Two short shafts in a robot's hand pass the drive on to the tool axis. I want one drawing for both.

Each has a mitre gear at its inner end and a spur wheel at its outer end. Counted from the mitre gears' apex, the mitre gear's 15 mm bore lies from 14 to 27 mm. Ball bearings of 17 × 35 × 10 mm sit at 32 to 42 mm and 60 to 70 mm. The wheel's 15 mm bore, chamfered 0.5 mm at both ends, runs from 80 to 94 mm, and a circlip holds it. Both gears have keyways for 5 × 5 × 10 mm keys. A cover closes the room at 100 mm.

The harder-worked shaft sees 14 N m, the faster one 2100 rpm. They run in grease. With two in each robot we need 600 a year.

The torque is small but so is the shaft. A 15 mm end with a keyway 3 mm deep has a core of about 12 mm, where 14 N m gives 41 MPa. 42CrMo4 bears that with plenty left for reversals.

The shape is a stair from both ends to the middle. A 21 mm collar from 42 to 60 mm spaces the two bearings, which are pressed on from either side over the 15 mm ends. Their seats are 17.01 mm. The gear seats are 15.02 mm, so both gears are pressed on, and the keys carry the torque if a press fit slips.

The bearing seat's step at 80 mm stops the wheel, and a 14.3 mm groove at 94 mm takes its circlip. The step's chamfer is 0.2 mm, where the other corners have 0.5 mm. A 0.5 mm chamfer would leave a face out to 16.01 mm, and the wheel's chamfered bore opens to 16 mm, so they would meet on a mere edge. With 0.2 mm the face reaches 16.61 mm, which gives the wheel a ring 0.3 mm wide to rest on. That still leads the bearing on, as its seat is only 0.01 mm larger than its bore. The shaft ends at 98.5 mm, just inside the cover. It is turned from both ends in a collet, the keyways are milled, and the seats are ground.

The part in FreeCAD (millimetres):

```python
"""Cross shaft."""

import FreeCAD as App
import Part
from FreeCAD import Vector

LEAD = 0.5  # lead-in chamfer of turned pieces and seats
GRIP, SNUG = 0.02, 0.01  # on the diameter of a shaft that is pressed in, and of one in a small bearing
KEY = (5, 5, 3)  # DIN 6885: width, height, depth in the shaft
CLIPS = {15: (14.3, 1, 3.6)}  # DIN 471 by shaft: groove, thickness, height of the lugs


def spin(profile):
    """A profile of (radius, height) revolved about z."""
    points = [Vector(r, 0, z) for r, z in profile]
    face = Part.Face(Part.makePolygon(points + points[:1]))
    return face.revolve(Vector(0, 0, 0), Vector(0, 0, 1), 360)


def clip_groove(seat, at):
    """For a retaining ring whose loaded side is at that height."""
    floor, thick, _ = CLIPS[seat]
    end = at + thick + 0.1
    mouth = seat + 1
    return spin([(floor / 2, at), (mouth / 2, at), (mouth / 2, end), (floor / 2, end)])


def keyway(shaft, z0, z1, size=KEY):
    """A round-ended key seat on the +x side of a shaft along z."""
    width, height, depth = size
    floor = shaft / 2 - depth
    r = width / 2
    a, b = Vector(floor, -r, z0 + r), Vector(floor, r, z0 + r)
    c, d = Vector(floor, r, z1 - r), Vector(floor, -r, z1 - r)
    outline = Part.Wire([
        Part.Arc(a, Vector(floor, 0, z0), b).toShape(),
        Part.LineSegment(b, c).toShape(),
        Part.Arc(c, Vector(floor, 0, z1), d).toShape(),
        Part.LineSegment(d, a).toShape(),
    ])
    return Part.Face(outline).extrude(Vector(height, 0, 0))


MITRE_FRONT, MITRE_BACK = 14, 27
CROSS_BEARINGS = (32, 60)
STOP_LEAD = 0.2  # chamfer of the step that stops the wheel, small so that a face is left outside the wheel's chamfered bore

SEAT = (15 + GRIP) / 2
JOURNAL = (17 + SNUG) / 2
COLLAR = 21 / 2
CROSS_STEPS = [
    (0, MITRE_FRONT),
    (SEAT - LEAD, MITRE_FRONT),
    (SEAT, MITRE_FRONT + LEAD),
    (SEAT, MITRE_BACK),
    (JOURNAL - LEAD, MITRE_BACK),
    (JOURNAL, MITRE_BACK + LEAD),
    (JOURNAL, CROSS_BEARINGS[0] + 10),
    (COLLAR - LEAD, CROSS_BEARINGS[0] + 10),
    (COLLAR, CROSS_BEARINGS[0] + 10 + LEAD),
    (COLLAR, CROSS_BEARINGS[1] - LEAD),
    (COLLAR - LEAD, CROSS_BEARINGS[1]),
    (JOURNAL, CROSS_BEARINGS[1]),
    (JOURNAL, 80 - STOP_LEAD),
    (JOURNAL - STOP_LEAD, 80),
    (SEAT, 80),
    (SEAT, 98.5 - LEAD),
    (SEAT - LEAD, 98.5),
    (0, 98.5),
]

cross_shaft = spin(CROSS_STEPS)
cross_shaft = cross_shaft.cut(clip_groove(15, 94))
for cross_key in (keyway(15, 15.5, 25.5), keyway(15, 82, 92)):
    cross_shaft = cross_shaft.cut(cross_key)

result = cross_shaft
Part.show(result)
```
